The robot's cargo lid, 6 mm plastic sheet, slides rearward on two runners. This one, on the left, also takes the lock. Datum: the lid's front edge and underside on the centre plane; x left, y rearward, z up.

- The lid is 569 mm long. Its M4 screws come down at x = 243, y = 16, 128, 240, 352 and 464.
- An acetal guide holds the runner in a groove 6.95 mm high just below the lid; its floor is at x = 259.5. From x = 252.3 out to the floor the groove reaches 2 mm further down. When the lid is open, only what lies ahead of y = -45 is still in it.
- The cargo box's side is at x = 236.
- The lock's 6 mm bolt rises at x = 243, y = -139, to z = -18.5, and drops to -26.5.
- An M4 stop screw enters from below at (243, -6.5).

Someone may lean on the open lid with 250 N at y = 527, shared with the other runner. Rain and grit. 1,000 a year.

When the lid is open the runner is a cantilever: 125 N at 572 mm is 71.5 N m. A flat strip in the groove would bend, so the profile gets a web 6 mm wide that reaches 25 mm below the lid. Its section modulus is 787 mm³, which gives 91 MPa. At the stop screw's hole about 350 mm³ is left, at a lever of 534 mm: 190 MPa, still within 6061-T6.

The section is constant, so it is extruded and sawn to 686 mm. It starts 159 mm ahead of the lid, which leaves a tongue of 114 mm in the guide when the lid is open. The flange is 6.35 mm thick, with 0.3 mm of play above and below. A small rib at its outer edge hooks into the guide, so the runner can't pull out sideways.

The notch for the bolt is 7.94 mm wide and 8 deep, milled into the tongue, where nobody can reach it from outside. The web is thick enough for the M4 threads. The sliding faces are hard-anodised against grit.

CAD program (build123d, mm):

```python
"""Lock runner. Drawn in the robot's coordinates: the brief's datum lies at (0, -146, 616)."""

import math
from build123d import *

X, Y, Z = Vector(1, 0, 0), Vector(0, 1, 0), Vector(0, 0, 1)
PITCH = {3: 0.5, 4: 0.7, 5: 0.8, 6: 1, 8: 1.25, 10: 1.5}
BULKHEAD_Y = -156
LID_UNDER = 616
LID_Y = (-146, 423)
RUNNER_X, RUNNER_Y, RUNNER_T, WEB_W, WEB_UNDER, RUNNER_RIB = (240, 257), (-305, 381), 6.35, 6, 591, (3, 2)
RUNNER_UNDER = LID_UNDER - RUNNER_T
WEB_X = RUNNER_X[0] + WEB_W / 2
RUNNER_TAP, STOP_TAP, STOP_HEAD = 8.5, 9.5, 7  # a screw head under each web meets the bulkhead when the lid is shut and the rear plate when it is open
LID_STOP = (WEB_X, BULKHEAD_Y + STOP_HEAD / 2, WEB_UNDER)
LID_SCREWS = [(WEB_X, LID_Y[0] + 16 + 112 * k, LID_UNDER) for k in range(5)]
LOCK_Y = -285
LOCK_NOTCH = (7.94, 8)
MAGNET, MAGNET_PLAY, MAGNET_Y = (4, 6), 0.1, RUNNER_Y[0] + 7


def outline(points):
    """A face with corners (x, y), or (x, y, radius) where they are round."""
    corners, edges, ends = [Vector(p[0], p[1]) for p in points], [], []
    for k, p in enumerate(points):
        at, radius = corners[k], p[2] if len(p) > 2 else 0
        back, on = (corners[k - 1] - at).normalized(), (corners[(k + 1) % len(points)] - at).normalized()
        half = math.radians(back.get_angle(on)) / 2
        run = radius / math.tan(half) if radius else 0
        middle = at + (back + on).normalized() * (radius / math.sin(half) - radius) if radius else None
        ends.append((at + back * run, middle, at + on * run))
    for (start, middle, end), (following, _, _) in zip(ends, ends[1:] + ends[:1]):
        if middle is not None:
            edges.append(Edge.make_three_point_arc(start, middle, end))
        if (following - end).length > 1e-6:
            edges.append(Edge.make_line(end, following))
    face = Face(Wire(edges))
    return face if face.normal_at().Z > 0 else -face


def rect(x0, x1, y0, y1, r=0):
    return outline([(x0, y0, r), (x1, y0, r), (x1, y1, r), (x0, y1, r)])


def centred(x, y, w, h, r=0):
    return rect(x - w / 2, x + w / 2, y - h / 2, y + h / 2, r)


def across(axis, at):
    """The sketch plane square to an axis: (y, z) across x, (x, z) across y, (x, y) across z."""
    return {"x": Plane.YZ.offset(at), "y": Plane.XZ.offset(-at), "z": Plane.XY.offset(at)}[axis]


def slab(axis, sketch, start, end, mode=Mode.ADD):
    """Extrudes a sketch along an axis, from one coordinate to another."""
    way = {"x": X, "y": Y, "z": Z}[axis] * math.copysign(1, end - start)
    return extrude(across(axis, start) * sketch, amount=abs(end - start), dir=way, mode=mode)


def pins(points, way, d, length, mode=Mode.ADD):
    add([Solid.make_cylinder(d / 2, length, Plane(Vector(p), z_dir=way)) for p in points], mode=mode)


def holes(points, way, d, depth):
    pins(points, way, d, depth, Mode.SUBTRACT)


def tapped(points, way, d, depth):
    """Blind tapped holes; the drill goes three pitches deeper."""
    holes(points, way, d, depth)
    holes(points, way, d - PITCH[d], depth + 3 * PITCH[d])


def runner_section():
    (inner, outer), (rib_w, rib_h) = RUNNER_X, RUNNER_RIB
    return outline([(inner, WEB_UNDER, 0.5), (inner + WEB_W, WEB_UNDER, 0.5), (inner + WEB_W, RUNNER_UNDER, 1.5), (outer - rib_w, RUNNER_UNDER, 0.4), (outer - rib_w, RUNNER_UNDER - rib_h, 0.6),
                    (outer, RUNNER_UNDER - rib_h, 0.6), (outer, LID_UNDER, 1), (inner, LID_UNDER, 0.5)])


side = 1

width, depth = LOCK_NOTCH
with BuildPart() as part:
    slab("y", runner_section(), *RUNNER_Y)
    tapped(LID_SCREWS, -Z, 4, RUNNER_TAP)
    tapped([LID_STOP], Z, 4, STOP_TAP)
    if side > 0:
        slab("x", centred(LOCK_Y, WEB_UNDER, width, 2 * depth), RUNNER_X[0], RUNNER_X[0] + WEB_W, Mode.SUBTRACT)
    else:
        holes([(WEB_X, MAGNET_Y, WEB_UNDER)], Z, MAGNET[0] + MAGNET_PLAY, MAGNET[1])
        mirror(about=Plane.YZ, mode=Mode.REPLACE)

result = part.part
```
